Two parallel rods are drawn together by a tension spring so that their sockets stay on their balls. This part links one end of the spring to one rod. It takes 2,400 a year.

Datum: a 4 mm pivot pin that crosses the rod's 22 mm shank. On each side of the shank sits a plastic bush, with a flange 13 mm across and 3.8 mm thick and then a neck of 7 mm diameter and 2.5 mm length. The spring's end plug, 15.4 mm across with an M5 thread, has its face 30 mm from the pin, square to the pull. The screw's head is 9.5 mm across.

The spring pulls with 150 N all the time and with 340 N when a fitter spreads the rods. The rod tilts up to 43° about the pin relative to the pull. Wet wiping must not rust it.

A strip bent round the shank does this job in one piece. Laser-cut 304, 2 mm thick and 16 mm high, needs no paint and little tooling.

The inside is 30 mm wide: the 22 mm shank, two 3.8 mm flanges and 0.4 mm of play. Holes of 7.25 mm take the bushes' necks. Four 45° bends lead to a nose 18 mm wide for the plug, with a 5.5 mm hole for the screw.

When the rod tilts 43°, the nose's inner corner comes within 28 × cos 43° − 8 × sin 43° = 15 mm of the rod's axis. The shank's radius is 11, so 4 mm stay free.

The nose bends between the screw's head and the legs. With the rods spread, each leg pulls 170 N at 11.25 mm from the head's edge: 1.9 N m on 10.7 mm³, or 179 MPa, under the roughly 205 MPa at which 304 yields. In service it is 79 MPa.

CAD program (build123d, mm):

```python
"""Yoke. The pivot runs along y through the origin; the nose points to +x."""

import math
from build123d import *

CLEARANCE = {3: 3.4, 4: 4.5, 5: 5.5, 6: 6.6, 8: 9}
YOKE_T, YOKE_H, YOKE_INSIDE, YOKE_REACH, YOKE_NOSE, YOKE_BEND_R, YOKE_HOLE_D = 2, 16, 30, 30, 18, 2, 7.25


def tan(degrees):
    return math.tan(math.radians(degrees))


def plan(grow):
    half, nose, reach = YOKE_INSIDE / 2 + grow, YOKE_NOSE / 2 - (YOKE_T - grow) * tan(22.5), YOKE_REACH - YOKE_T + grow
    with BuildSketch() as sketch:
        Polygon((-YOKE_H / 2, -half), (reach - half + nose, -half), (reach, -nose), (reach, nose), (reach - half + nose, half), (-YOKE_H / 2, half), align=None)
        fillet(sketch.vertices().filter_by(lambda v: v.X > 0), YOKE_BEND_R + grow)
    return sketch.sketch

with BuildPart() as yoke:
    extrude(plan(YOKE_T), YOKE_H / 2, both=True)
    extrude(plan(0), YOKE_H, both=True, mode=Mode.SUBTRACT)
    with BuildSketch(Plane.XZ):
        Circle(YOKE_H / 2)
        Rectangle(2 * YOKE_REACH, YOKE_H, align=(Align.MIN, Align.CENTER))
        Circle(YOKE_HOLE_D / 2, mode=Mode.SUBTRACT)
    extrude(amount=YOKE_INSIDE, both=True, mode=Mode.INTERSECT)
    with BuildSketch(Plane.YZ.offset(YOKE_REACH)):  # for the screw into the spring's plug
        Circle(CLEARANCE[5] / 2)
    extrude(amount=-YOKE_T, mode=Mode.SUBTRACT)

result = yoke.part
```
